The closing piece of a spray gun's air valve: a spring and the supply air hold it shut, a push rod lifts it.

Take the rod's axis, rearward positive, in mm. The brass seat is a 90 degree cone, 7 mm wide at 17 and narrowing forward to a 6 mm bore. The rod is 2.5 mm thick, ends at 21.5 and must stay fixed in the piece. Behind the seat is a 9.5 mm bore in which air has to pass all round. A coil spring, 7.5 mm outside and 6 mm inside, pushes forward with 6 N at rest and must stay centred; its front end is at 19. The stroke is 13 mm, and the bore's floor is at 45.5.

It must shut bubble-tight at anything from 2 to 7 bar, after years of oily air with some thinner vapour. We need 8,000 pieces yearly.

Tightness with only 6 N of spring needs a face softer than the brass. HDPE gives way enough to follow the seat and stands oil and thinner vapour. At this number it is moulded, with the blind bore formed by a core pin.

The front is a 90 degree cone like the seat, from 4.6 to 7.5 mm, so it bears on the whole band between 6 and 7 mm, about 10 mm² seen along the axis. At 7 bar the air adds 27 N to the spring: 33 / 10 = 3.3 MPa, which HDPE bears.

The 7.5 mm head leaves 1 mm all round for the air. At 19 it steps down to a 5.8 mm spigot, which centres the spring and tapers to 5.6 mm at 23.5 for release from the mould.

The bore is 2.42 mm, a press fit on the plain rod, and stops at 21.5. Rod and spring push toward each other, so nothing pulls the rod out at work. The 2 mm of plastic behind it closes the only way for air along the rod.

The part in FreeCAD (millimetres):

```python
"""Poppet."""

import FreeCAD as App
import Part
from FreeCAD import Vector

HOUSING_FLOOR = 16
HOUSING_END = HOUSING_FLOOR + 1
HOUSING_SEAT = 7
STEM_D = 2.5
STEM_END = HOUSING_END + 4.5
POPPET_BACK = HOUSING_END + 2
POPPET = [(HOUSING_SEAT - 2.4, HOUSING_END - 1.2), (HOUSING_SEAT + 0.5, HOUSING_END + 0.25), (7.4, POPPET_BACK), (5.8, POPPET_BACK), (5.6, STEM_END + 2)]

points = [
    Vector(0, 0, POPPET[0][1]),
    *[Vector(d / 2, 0, z) for d, z in POPPET],
    Vector(0, 0, POPPET[-1][1]),
]
profile = Part.Face(Part.makePolygon(points + points[:1]))
poppet = profile.revolve(Vector(0, 0, 0), Vector(0, 0, 1), 360)
stem_hole = Part.makeCylinder(
    (STEM_D - 0.08) / 2,
    STEM_END - POPPET[0][1],
    Vector(0, 0, POPPET[0][1]),
)

result = poppet.cut(stem_hole)
Part.show(result)
```
